Where a 4 mm tether leaves the top of an underwater drone, it would kink at the edge of its metal stem. This part covers the stem and eases the bend, whichever way the tether is pulled. Heights count from the floor of a shallow round recess in the drone's skin, 10.4 mm across. The stem has a neck of 6.1 mm from 0 to 3 mm, a barb of 6.8 mm from 3 to 3.5 mm, and a taper down to 5.8 mm at its top, 8.5 mm up. The part must go on by hand and hold without glue; the tether's pull is taken elsewhere. It lives in sea water and sun. The yearly need is 3,000.

It must stretch over a barb and bend with the tether, so I mould it in TPU: a polyether grade, as polyester ones break down in sea water, and black against the sun. The socket has a bore of 5.8 mm and is 8.8 mm deep, which leaves 0.3 mm over the stem's top. It is 0.3 mm tight on the neck and 1 mm on the barb, which holds it on. Above the socket the bore is 4.2 mm, so that the tether threads through by hand; only in the top 6 mm does it narrow to 3.7 mm and grip the 4 mm jacket.

Outside, the body tapers from 10 mm at the foot to 6.5 mm at 28 mm height. The wall over the tether ends at 1.4 mm, so the boot is stiff at the stem and soft at its tip, to spread the bend out. It needs its height for that: 19.5 mm of it stands over the stem, which gives a quarter turn a radius of 12 mm. A boot 14.5 mm high would have only 6 mm there, and a radius of 3.8 mm, less than the tether's own thickness. The boot is the drone's highest point, and makes it 127.5 mm high where its specification has 114 mm: I ask the lead engineer to enter the new height, and to draw the tether 13.5 mm higher from its first bend on, clear of the boot. Six ribs, 1.6 mm wide, end 12 mm up, where they stand out from the taper by about 0.5 mm; 1.5 mm up they have sunk into it. If they ended 6 mm up, they would stand out by only 0.1 mm. The foot stands in the recess with 0.2 mm to spare all round.

The part in CadQuery (millimetres):

```python
"""Tether boot."""

import math
import cadquery as cq

TETHER_D = 4
DRAFT = 0.7  # degrees, on the ribs
BOOT_Z, BOOT_H, BOOT_D, BOOT_TOP = 43.5, 28, 10, 6.5  # high enough for a bend of 12 mm radius over the stem
BOOT_RIBS, BOOT_RIB_W, BOOT_RIB_H = 6, 1.6, 12
ANCHOR_H = 6
STEM_H = 11
NECK_D = 6.1
BOOT_BORE, BOOT_GRIP = NECK_D - 0.3, TETHER_D - 0.3  # stretched over the barb and the jacket
BOOT_GRIP_L, BOOT_CLEAR = 6, TETHER_D + 0.2  # only the tip grips; below it the tether threads through freely
HULL_D = 70
LEAN = math.tan(math.radians(DRAFT))
CHAMFER = 0.3

STEM_TOP = ANCHOR_H + STEM_H

socket = HULL_D / 2 + STEM_TOP - BOOT_Z + 0.3

# the tip's chamfer is measured along the sloping flank
run, rise = (BOOT_D - BOOT_TOP) / 2, BOOT_H - 1
flank = math.hypot(run, rise)

body = (
    cq.Workplane("XZ")
    .polyline([
        (BOOT_BORE / 2, CHAMFER),
        (BOOT_BORE / 2 + CHAMFER, 0),
        (BOOT_D / 2, 0),
        (BOOT_D / 2, 1),
        (BOOT_TOP / 2 + CHAMFER * run / flank, BOOT_H - CHAMFER * rise / flank),
        (BOOT_TOP / 2 - CHAMFER, BOOT_H),
        (BOOT_GRIP / 2, BOOT_H),
        (BOOT_GRIP / 2, BOOT_H - BOOT_GRIP_L),
        (BOOT_CLEAR / 2, BOOT_H - BOOT_GRIP_L),
        (BOOT_CLEAR / 2, socket),
        (BOOT_BORE / 2, socket),
    ])
    .close()
    .revolve(360, (0, 0, 0), (0, 1, 0))
)

# grip ribs, widening by the draft toward the bottom
rib_z = 0.5
rib_in, rib_out = BOOT_TOP / 2 + 0.2, BOOT_D / 2 - 0.25
rib_l = rib_out - rib_in
spread = 2 * LEAN * (BOOT_RIB_H - rib_z)
grip = (
    cq.Workplane("XY", origin=((rib_in + rib_out) / 2, 0, rib_z))
    .rect(rib_l + spread, BOOT_RIB_W + spread)
    .workplane(offset=BOOT_RIB_H - rib_z)
    .rect(rib_l, BOOT_RIB_W)
    .loft(ruled=True)
)
for k in range(BOOT_RIBS):
    body = body.union(grip.rotate((0, 0, 0), (0, 0, 1), k * 360 / BOOT_RIBS))

result = body
```
